Six push-buttons on a robot's rear panel each release one joint's brake. Pressed by accident, a button lets the arm sag. They need a guard. Zero is the middle of the group.

- Buttons: three across at −24, 0 and 24 mm, in two rows at 8 mm above and below. Their tips lie 1 mm below the panel's face, in 13 mm holes.
- A loose rubber membrane, 1 mm thick, covers the panel's holes. The guard must hold it down all round so that it seals, squeezed to 0.8 mm.
- Panel: steel, nearly 5 mm thick; it may be tapped.
- A socket's flange begins 38.5 mm below the middle.
- A bare fingertip must work each button through the membrane; a palm, a knee or a dangling plug must not.
- Spatter and dust. 300 a year.

The guard has to press on the membrane and keep blunt things off it, and a flat steel plate does both. It is laser-cut from 1.9 mm DC01, tumbled so that the finger holes have no burr, and powder-coated.

It has six 13 mm holes, in line with the panel's. A fingertip goes in and stretches the rubber down on to the button. A palm or a plug rests on the plate, and the tips lie more than 3 mm below its outer face.

Six identical holes let go six different joints, and on a plate without marks nobody could tell which; the wrong one might come down on someone. So the joint's number is printed on the coat to the left of each hole, 5 mm high, in the order of the brake board's wiring diagram. The end holes leave 7.5 mm of plate beside them, enough for a figure. The plate also fits upside down, but then the figures stand on their heads and show it.

The rows are 16 mm apart, which leaves 3 mm of steel between upper and lower holes. That is the narrowest web between holes, and enough for a part that only sees hands.

The outline is 76 × 40 mm, well clear of the socket. Eight M3 screws, outside all the buttons, squeeze the membrane against the panel: four near the corners, at ±34 and ±16 mm, and four along the long sides, at ±12 and ±16 mm. Squeezed by 0.2 mm, the rubber pushes back with about 0.7 N/mm². With the corner screws alone, that would bow the plate by over 1 mm across the 68 mm between them, and the middle of the long sides would not seal. Over 24 mm it bows by only a few hundredths, and over the 32 mm of the short sides by less than 0.1 mm, so the rubber stays squeezed all round. The membrane's designer is asked for four more 3.4 mm holes, and the panel's designer for four more M3 threads, at ±12 and ±16 mm.

The part in FreeCAD (millimetres):

```python
"""Button guard."""

import FreeCAD as App
import Part
from FreeCAD import Vector

CLEARANCE = {3: 3.4, 4: 4.5, 5: 5.5, 6: 6.6, 8: 9, 10: 11, 12: 13.5, 16: 18.5}
THIN = 1.9  # sheet gauge
BUTTONS = [(u, v) for v in (22, 6) for u in (-24, 0, 24)]
BUTTON_GUARD, BUTTON_HOLE = (76, 40, 4, (0, 14)), 13


def square(across, along=None):
    return [(a * across / 2, b * (along or across) / 2) for a, b in ((1, 1), (-1, 1), (-1, -1), (1, -1))]


def plate(width, height, radius, centre, thickness):
    corner = Vector(centre[0] - width / 2, centre[1] - height / 2, 0)
    box = Part.makeBox(width, height, thickness, corner)
    upright = [e for e in box.Edges if e.BoundBox.ZLength > thickness / 2]
    return box.makeFillet(radius, upright)


def drilled(spots, d, depth, x=0, y=0):
    return [Part.makeCylinder(d / 2, depth + 2, Vector(x + u, y + v, -1)) for u, v in spots]


BUTTON_SCREWS = [*square(68, 32), *square(24, 32)]  # the inner four keep the long sides from bowing


def make_button_guard():
    """It presses the membrane on the panel; only a fingertip reaches the brake buttons, 3.7 below its outer face.

    The middle of the buttons is at (0, 14). Y points down the robot, and Z out of the panel.
    The joints' numbers are printed on the outer face, upright when the plate is on the robot.
    """
    holes = drilled(BUTTON_SCREWS, CLEARANCE[3], THIN, *BUTTON_GUARD[3])
    holes += drilled(BUTTONS, BUTTON_HOLE, THIN)
    return plate(*BUTTON_GUARD, THIN).cut(holes)


result = make_button_guard()
Part.show(result)
```
